This part joins a chain sprocket to the wheel shaft of a slow field platform, and must let it run free when the machine is towed. Distances are from the chain's middle plane, positive toward the wheel. The shaft is 44.45 mm, with a 14 x 9 x 100 key centred at −10.5. It ends at −66, and a bearing begins at +48. The sprocket has a bronze-bushed bore of 65, from −5.5 to +24.5, and two 12.2 mm holes on a radius of 53. The guard's wall at −30 has a 140 mm opening, through which a hand works the release; clods must stay out. Torque is 750 N m, with peaks of 1,180. Yearly number: 24.

The sprocket needs a journal to run free on, and a coupling that a hand can open. I turn both from one piece of C45, 109 long, so that the whole 100 mm key bears inside it.

The journal is 64.92, which leaves 0.08 of play in the bush. A flange locates the sprocket on one side, and a circlip in a 62 mm groove on the other. At the keyway's corners, about 4 mm of metal is left under that groove.

The flange is 18 thick and carries two M20 x 1.5 threads on the 53 radius, for bought index plungers with 12 mm pins. At peak torque each pin takes 1,180 / 0.053 / 2 = 11.1 kN, or 98 MPa in shear. Pulled back, they free the sprocket.

At 144 across, the flange overlaps the guard's opening by 2 all round, 6 behind the wall, which keeps clods out but not dust. The bore is 44.5, with a broached keyway, and an M8 set screw on the key stops the carrier from creeping along the shaft.

The part in OpenSCAD (millimetres):

```openscad
// Sprocket carrier.

$fn = 192;
eps = 0.1;

run = 0.08;
circlip_root = 62;  // DIN 471: the groove's diameter and width
circlip_wide = 2.65;
shaft_d = 44.45;  // bright bar for UCF209-28 units; a 45 mm shaft is too long for the lathe
shaft_bore = 44.5;
key_wide = 14;  // DIN 6885 A
key_high = 9;
key_depth = 5.5;
key_top = shaft_d / 2 - key_depth + key_high;
rear_hub_r = 35;
sprocket_thick = 11.1;
sprocket_long = 30;
sprocket_bore = 65;
carrier = [-65, 44];
carrier_flange = [-23.7, -5.7];
carrier_r = 72;
carrier_screw = -42;
plunger_r = 53;
carrier_groove = sprocket_long - sprocket_thick / 2 + 0.15;
keyway_top = key_top + 0.3;

edge = 1;    // outer chamfers
lead = 0.8;  // chamfers of the bore

module carrier_body() {
    seat_r = (sprocket_bore - run) / 2;
    bore_r = shaft_bore / 2;
    rotate_extrude()
        polygon([
            // outside, with z rising
            [rear_hub_r - edge, carrier[0]],
            [rear_hub_r, carrier[0] + edge],
            [rear_hub_r, carrier_flange[0]],
            [carrier_r - edge, carrier_flange[0]],
            [carrier_r, carrier_flange[0] + edge],
            [carrier_r, carrier_flange[1] - edge],
            [carrier_r - edge, carrier_flange[1]],
            [seat_r, carrier_flange[1]],
            [seat_r, carrier[1] - edge],
            [seat_r - edge, carrier[1]],
            // bore, back down
            [bore_r + lead, carrier[1]],
            [bore_r, carrier[1] - lead],
            [bore_r, carrier[0] + lead],
            [bore_r + lead, carrier[0]]
        ]);
}

module circlip_groove() {
    translate([0, 0, carrier_groove])
        linear_extrude(circlip_wide)
            difference() {
                circle(d = sprocket_bore + 1);
                circle(d = circlip_root);
            }
}

difference() {
    carrier_body();
    circlip_groove();

    // tapped M20 x 1.5
    for (y = [-plunger_r, plunger_r])
        translate([0, y, carrier_flange[0] - eps])
            cylinder(r = 10, h = carrier_flange[1] - carrier_flange[0] + 2 * eps);

    // keyway
    translate([0, -key_wide / 2, -100])
        cube([keyway_top, key_wide, 200]);

    // M8 set screw on the key
    translate([0, 0, carrier_screw])
        rotate([0, 90, 0])
            cylinder(r = 4, h = rear_hub_r + eps);
}
```
